The two driven wheels of a 300 g indoor toy need grip on wood, tile and short carpet. Each hub has a rim 33.5 mm across and 9 mm wide, with a bead 0.6 mm high round its middle. The wheel turns at 170 rpm and should carry the toy at about 0.35 m/s. A fixed housing beside it has its rear corners 19.3 mm from the axis, and they must never touch the floor before the wheel does. Each wheel carries about 1 N, and a stalled motor turns it with at most 0.13 N m. It should be fitted without glue and stay on when a child tugs at it. Yearly need: 100,000.

Speed sets the diameter: 0.35 m/s at 170 rpm needs about 40 mm. That also leaves 0.7 mm between the floor and the level that those corners can reach.

TPE grips smooth floors and is injection moulded like the other plastics, without curing. The bore is moulded at 32.7 mm, 2.4% under the rim, so the tyre is stretched on and holds by its own tension. A groove inside takes the hub's bead and keeps the tyre from walking sideways.

It is 8.8 mm wide, 0.1 mm inside the rim at each edge, so it does not stand out past the hub. The outer edges are bevelled by 0.6 mm. Seventy-two shallow grooves, 0.55 mm deep, run straight across the tread.

The tool parts at mid width, through the inner groove. The soft material lets the tyre be stretched off the core there. The gate is on one side face, away from the tread.

The model, in FreeCAD:

```python
"""Tyre. Its bore as moulded; the hub stretches it."""

import FreeCAD as App
import Part
from FreeCAD import Vector

TYRE_D, HUB_D, HUB_W, TYRE_INSET, TYRE_RIBS = 40, 33.5, 9, 0.1, 72
HUB_BEAD, TYRE_STRETCH = 0.6, 0.8  # keep the tyre on; its bore is 2.4% under the rim


def rim_line(diameter, inset=0):
    """The hub's rim with its bead, as (radius, z)."""
    r, mid = diameter / 2, HUB_W / 2
    return [(r - 0.05, inset), (r, mid - 1.8), (r + HUB_BEAD, mid - 0.7), (r + HUB_BEAD, mid + 0.7), (r, mid + 1.8), (r - 0.05, HUB_W - inset)]


r, low, high, shoulder = TYRE_D / 2, TYRE_INSET, HUB_W - TYRE_INSET, 0.6
profile = rim_line(HUB_D - TYRE_STRETCH, TYRE_INSET)[::-1]
profile += [(r - shoulder, low), (r, low + shoulder), (r, high - shoulder), (r - shoulder, high)]
points = [Vector(x, 0, z) for x, z in profile]
tyre = Part.Face(Part.makePolygon(points + points[:1])).revolve(Vector(0, 0, 0), Vector(0, 0, 1), 360)

points = [Vector(r + x, y, 0) for x, y in [(-0.55, -0.2), (0.1, -0.5), (0.1, 0.5), (-0.55, 0.2)]]
groove = Part.Face(Part.makePolygon(points + points[:1])).extrude(Vector(0, 0, HUB_W))
grooves = [groove.rotated(Vector(0, 0, 0), Vector(0, 0, 1), i * 360 / TYRE_RIBS) for i in range(TYRE_RIBS)]

result = tyre.cut(grooves)
Part.show(result)
```
